At the end of a water-cooled welding torch, a holder joins the copper neck to the contact tip and must pass 350 A at 60 % duty, the wire in its 4.5 mm liner, and shielding gas round that liner. From the neck's end face, which has an M12 thread 20 mm deep, the tip seats 35 mm out on an M6 thread 6 mm long that begins 2 mm behind its seat, and the liner ends 27 mm out. An insulating collar of 15.2 mm bore surrounds the first 7 mm, then a gas nozzle of 22 mm bore that must stay insulated from the holder, close to the arc's heat; 1,000 are fitted a year.

Brass C360 conducts well enough here and threads cleanly on the lathe. Over 35 mm of length and about 126 mm² of section, 271 A effective heats it by only some 1.3 W, so the arc and not the current sets its temperature.

Current enters through 14 mm of M12 thread and a 15 mm shoulder that seats on the neck's face. A 9.5 mm relief behind the thread lets the shoulder close. In front the body is 14 mm thick, which leaves a 4 mm gas gap to the nozzle. Were it round all over, no spanner could tighten the shoulder or hold it while a tip is unscrewed, and a joint that works loose would burn at 350 A. So it has two flats 12 mm across, over its front 8 mm, which a spanner reaches once the nozzle is off; they leave 3 mm of wall round the M6 thread.

A 6 mm bore from the rear leaves 12 mm² round the liner. The gas leaves through a 2.5 mm hole drilled right across, 17 mm out, whose two mouths give 10 mm². Beyond it the bore narrows to 5 mm, the core of the M6 thread for the tip.

CAD program (build123d, mm):

```python
"""Tip holder. The neck's end face lies at z = 60, and the contact tip points along +z."""

import math
from collections import namedtuple
from build123d import *

PITCH = {3: 0.5, 4: 0.7, 5: 0.8, 6: 1, 8: 1.25, 10: 1.5, 12: 1.75, 14: 2, 16: 2}
POINTED = 25  # the largest pointed drill and reamer; larger holes take a flat drill and the boring head
CENTRE = [(0, 0)]


def facing(way, x=0, y=0, z=0):
    """A plane through the point that looks along a named axis. Its sketch x is the part's x, or y on the X planes."""
    normal = Vector(*(float(way[0] + "1") * (way[1] == axis) for axis in "XYZ"))
    return Plane((x, y, z), x_dir=(0, 1, 0) if way[1] == "X" else (1, 0, 0), z_dir=normal)


def polar(radius, angle):
    return radius * math.cos(math.radians(angle)), radius * math.sin(math.radians(angle))


def belt(circles, plane=Plane.XY, inset=0):
    """The face inside a belt laid anticlockwise round circles (x, y, r); one with a negative r presses in from outside."""
    circles = [(Vector(x, y), r - inset) for x, y, r in circles]
    normals = [math.degrees(math.atan2((b - a).Y, (b - a).X) - math.acos((ra - rb) / (b - a).length)) for (a, ra), (b, rb) in zip(circles, circles[1:] + circles[:1])]
    edges = []
    for k, (centre, r) in enumerate(circles):
        come, go, (after, after_r) = normals[k - 1], normals[k], circles[(k + 1) % len(circles)]
        turn = (go - come) % 360 if r > 0 else -((come - go) % 360)
        edges.append(Edge.make_three_point_arc(*(centre + Vector(polar(r, a)) for a in (come, come + turn / 2, go))))
        edges.append(Edge.make_line(centre + Vector(polar(r, go)), after + Vector(polar(after_r, go))))
    return plane * Face(Wire(edges))


def block(x0, x1, y0, y1, z0, z1):
    return Solid.make_box(x1 - x0, y1 - y0, z1 - z0, Plane((x0, y0, z0)))


def turned(profile, plane=Plane.XY):
    """A profile of (radius, height) revolved about the plane's normal."""
    with BuildPart() as part:
        with BuildSketch(Plane(plane.origin, x_dir=plane.x_dir, z_dir=-plane.y_dir)):
            Polygon(*profile, align=None)
        revolve(axis=Axis(plane.origin, plane.z_dir))
    return part.part


def stepped(start, outside, inside=(), edge=0.4):
    """A turned profile from steps (diameter, up to) or cones (diameter, diameter, up to). Its square corners get a lead-in chamfer, save at small drilled holes."""
    def side(steps):
        starts = [start] + [step[-1] for step in steps]
        return [point for step, z in zip(steps, starts) for point in ((step[0] / 2, z), (step[-2] / 2, step[-1]))]

    points = side(outside) + side(inside or [(0, outside[-1][-1])])[::-1]
    points = [Vector(p) for k, p in enumerate(points) if p != points[k - 1]]
    points = [p for k, p in enumerate(points) if p.X or points[k - 1].X or points[(k + 1) % len(points)].X]
    profile = []
    for before, here, after in zip(points[-1:] + points, points, points[1:] + points[:1]):
        come, go = here - before, after - here
        square = edge and here.X > 4 * (come.Y < 0 or go.Y < 0) and come.normalized().cross(go.normalized()).Z > 0.999 and min(come.length, go.length) > 2.2 * edge
        profile += [here - come.normalized() * edge, here + go.normalized() * edge] if square else [here]
    return [(round(p.X, 4), round(p.Y, 4)) for p in profile]


Cut = namedtuple("Cut", "kind plane spots size depth more")


def drilled(plane, spots, d, depth):
    return Cut("drill", plane, spots, d, depth, 0)


def tapped(plane, spots, size, depth, spare=3):
    """Threads of that depth, drilled so many pitches deeper."""
    return Cut("tap", plane, spots, size, depth, depth + spare * PITCH[size])


def faced(plane, x0, x1, y0, y1, stock):
    """All that stands above the plane within these bounds is milled off."""
    return Cut("face", plane.offset(stock), CENTRE, (x0, x1, y0, y1), stock, 0)


def pilot_d(cut):
    """The drill that goes before a tap or a reamer."""
    return {"tap": round(cut.size - PITCH.get(cut.size, 0) + 0.01, 1), "ream": round(cut.size, 1) - (0.2 if cut.size <= 13 else 0.5)}.get(cut.kind, cut.size)


def cutters(cuts):
    """The solids that these features take away. Drills up to 25 leave a point of 140 degrees."""
    solids = []
    for cut in cuts:
        kind, plane, spots, size, depth, more = cut
        if kind == "face":
            shape = block(*size, -depth, 0)
        elif kind == "pocket":
            shape = Solid.extrude(belt(size), (0, 0, -depth))
        elif kind == "slot":
            shape = Solid.extrude(belt([(x, y, more / 2) for x, y in size]), (0, 0, -depth))
        elif kind == "groove":
            shape = turned(stepped(-depth, [(size + more, 0)], [(size - more, 0)], edge=0)).solid()
        else:
            r = size / 2
            pilot = pilot_d(cut) / 2
            point = pilot * math.tan(math.radians(20)) * (2 * pilot <= POINTED)
            if kind == "bore":
                wall = [(r + more, 0), (r, -more)][:2 if more else 1] + [(r, -depth), (0, -depth)]
            elif kind == "drill":
                wall = [(r, 0), (r, -depth), (0, -depth - point)]
            else:
                wall = [(r, 0), (r, -depth), (pilot, -depth), (pilot, -more), (0, -more - point)]
            shape = turned([(0, 0), *wall]).solid()
        solids += [shape.moved(plane.location * Pos(x, y)) for x, y in spots]
    return solids


Thread = namedtuple("Thread", "male d pitch z0 z1")
NECK_TAIL = 60
CORE_D = 15
GAS_BORE = 6
HOLDER_THREAD = Thread(True, 12, 1.75, 42, 56)
TIP_HOLDER = stepped(HOLDER_THREAD.z0, [(HOLDER_THREAD.d, HOLDER_THREAD.z1), (9.5, NECK_TAIL), (CORE_D, 72), (14, 95)], [(5, 95)])
TIP_HOLDER_CUTS = [tapped(facing("+Z", z=95), CENTRE, 6, 10), drilled(facing("-Z", z=HOLDER_THREAD.z0), CENTRE, GAS_BORE, 38), drilled(facing("+X", 7, 0, 77), CENTRE, 2.5, 15),
                   *(faced(facing(way, side * 6, 0, 95), -8, 8, -8, 8, 3) for way, side in (("+X", 1), ("-X", -1)))]  # spanner flats, 12 across
profile = TIP_HOLDER
cuts = TIP_HOLDER_CUTS
less = ()

with BuildPart() as part:
    add(turned(profile))
    for solid in less:
        add(solid, mode=Mode.SUBTRACT)
    if cuts:
        add(cutters(cuts), mode=Mode.SUBTRACT)

result = part.part
```
